Job: seal a plain stainless tube into a fitting body, metal to metal, when a nut is tightened once. The seal must hold both on the tube and on the body, from high vacuum to 350 bar.

Datum is the mouth of the body's conical seat, plus inward. The seat is 8.4 mm across there and narrows at 20° to the axis. The ferrule's nose should first touch it at +2.06. The tube is 6.35 mm, give or take 0.13, annealed, up to 200 HV.

A gripping ring pushes from behind. Its 6.9 mm nose, coned at 40° to the axis, bears at -2.19, and this ferrule must steer that nose inward onto the tube. Both rings lie loose in a 9.9 mm bore, and a tube pushed in level has to find its way through. The nut then advances 1.6 mm. Plan for 3,000 a year.

Sealing on two surfaces at once calls for a ring that wedges. At +2.06 the seat is 6.9 mm across, so that is the nose diameter. The outside tapers at 14°, less than the seat's 20°, so contact begins at the nose and presses it onto the tube. Over the 6.5 mm bore, the nose keeps a 0.2 mm land instead of a knife edge.

Behind is a conical mouth, 8.2 mm wide at 50° to the axis. It is blunter than the gripping ring's 40° nose, so it meets that nose at its tip and turns it inward. Placing the contact at -2.19 makes the ferrule 4.8 mm long.

At 9 mm outside, it can drop 0.45 mm in its bore; the mouth catches a tube up to 0.85 mm off centre.

Cold-drawn 316 bar is harder than the annealed tube yet still deforms. Taper, mouth and bore are turned in one chucking to run true, then the ring is tumbled and passivated.

The model, in CadQuery:

```python
"""Front ferrule; z = 0 at its back, which lies at -2.74 from the seat's mouth, plus towards the nose."""

from math import radians, tan
import cadquery as cq


def run(large_d, small_d, angle):
    """Length of a cone between two diameters, at an angle to the axis."""
    return (large_d - small_d) / 2 / tan(radians(angle))


TUBE_BORE = 6.5  # slips over 1/4 in tube to ASTM A269 (6.35, at most 6.48)
TIP_D = 6.9  # both noses
FRONT_D, FRONT_LENGTH, FRONT_ANGLE = 9, 4.8, 14  # wedges in the seat after 3/4 turn
CAM_D, CAM_ANGLE = 8.2, 50  # the front ferrule's mouth, which closes the back ferrule's nose

result = (
    cq.Workplane("XZ")
    .polyline([
        (0, 0),
        (FRONT_D / 2, 0),
        (FRONT_D / 2, FRONT_LENGTH - run(FRONT_D, TIP_D, FRONT_ANGLE)),
        (TIP_D / 2, FRONT_LENGTH),
        (0, FRONT_LENGTH),
    ])
    .close()
    .revolve(360, (0, 0, 0), (0, 1, 0))
    .faces("<Z")
    .workplane(origin=(0, 0, 0))
    .cskHole(TUBE_BORE, CAM_D, 2 * CAM_ANGLE)
)
```
